- Closes the base end of a hydraulic cylinder that moves a rock breaker's outer arm. It passes the thrust to the base eye.
- Datum: the cap's foot; heights run toward the piston.
- At 0 it is welded to the eye's neck, 110 × 56 mm.
- At 135 mm the welded-on barrel begins: bore 125, outside 145 mm.
- At 145 mm the piston must stop. A spear of 59.9 mm diameter on its face then reaches down to 110 mm.
- A loose cushion ring, 81 mm outside and 8 mm thick with a 60 mm bore, seats at 127 mm. It must lift 2 mm and stay captive.
- Oil enters from the side at 30 mm, by an M18 × 1.5 banjo fitting.
- Pressure up to 250 bar: 307 kN of thrust.
- 60 a year.

Everything here is round except the port, so the cap is turned from S355 bar, which welds well to both barrel and eye. The port is milled and tapped afterward.

The body is 145 mm across, like the barrel. A spigot of 124.92 mm enters the bore by 10 mm: it centres the barrel and backs the butt weld. The shoulder is bevelled by 8.5 mm, leaving a 1.5 mm root face.

Inside, a 64 mm bore gives the spear 2 mm of room all round and runs down to the port. The 20 mm floor bends with about 0.75 × 25 × 32² / 20² = 48 MPa at full pressure.

The cushion ring lies in an 82 mm recess. A circlip groove above it leaves the 2 mm of lift. The piston lands on a rim 2 mm high at the spigot's edge, so oil can reach the rest of its face when it sets off again.

The part in FreeCAD (millimetres):

```python
"""Dipper cap."""

import FreeCAD as App
import Part
from FreeCAD import Vector
import math


def rounds(start, *steps):
    """Diameters on the z axis, one above the other: (diameter, z where it ends)."""
    solids = []
    for diameter, end in steps:
        solids.append(Part.makeCylinder(diameter / 2, end - start, Vector(0, 0, start)))
        start = end
    return solids[0].multiFuse(solids[1:]).removeSplitter()


def circles(part, *places):
    """The round edges at these (diameter, z)."""
    return [e for e in part.Edges if isinstance(e.Curve, Part.Circle)
            and any(math.dist((2 * e.Curve.Radius, e.Curve.Center.z), place) < 1e-6 for place in places)]


# The dipper's ram
bore, tube = 125, 145
cap = 135  # its length; a long cap keeps the barrel within the lathe's length
screw = 30  # the piston's

RAM_PORT = (18, 1.5)
SPOT_RIM = 6
CAP_SPIGOT, CAP_FLOOR, STOP_RIM, ROOT_FACE = 10, 20, (7, 2), 1.5  # rim: width, height
SPIGOT_PLAY = 0.08
CUSHION_RING = 8
RING_LIFT = 2
SEAT_GAP = 2
CIRCLIP_GROOVE = 2.65
CIRCLIPS = {70: 73, 82: 85.5}
CIRCLIP_Z = 2  # from the cap's shoulder
CAP_SEAT = CIRCLIP_Z - RING_LIFT - CUSHION_RING
CAP_PORT_Z = 30
CAP_SPOT = 3

spear_bore = 2 * screw
recess, top, clip = spear_bore + 22, cap + CAP_SPIGOT, cap + CIRCLIP_Z

part = rounds(0, (tube, cap), (bore - SPIGOT_PLAY, top))
part = part.makeChamfer(3, circles(part, (tube, 0)))
part = part.makeChamfer((tube - bore) / 2 - ROOT_FACE, circles(part, (tube, cap)))
part = part.makeChamfer(1, circles(part, (bore - SPIGOT_PLAY, top)))

part = part.cut(rounds(
    CAP_FLOOR,
    (spear_bore + 2 * SEAT_GAP, cap + CAP_SEAT),
    (recess, clip),
    (CIRCLIPS[recess], clip + CIRCLIP_GROOVE),
    (recess, top - STOP_RIM[1]),
    (max(recess, bore - 2 * STOP_RIM[0]), top),
))

# Tapped port with its spot face, drilled through into the bore
port_d, pitch = RAM_PORT
thread = 16
at, along = Vector(0, tube / 2 - CAP_SPOT, CAP_PORT_Z), Vector(0, -1, 0)
spot_face = Part.makeCylinder(port_d / 2 + SPOT_RIM, 5, at, -along)
tapped = Part.makeCylinder(port_d / 2, thread, at, along)
core = Part.makeCylinder((port_d - pitch) / 2, (tube - spear_bore) / 2, at, along)
for tool in (spot_face, tapped, core):
    part = part.cut(tool)

result = part.removeSplitter()
Part.show(result)
```
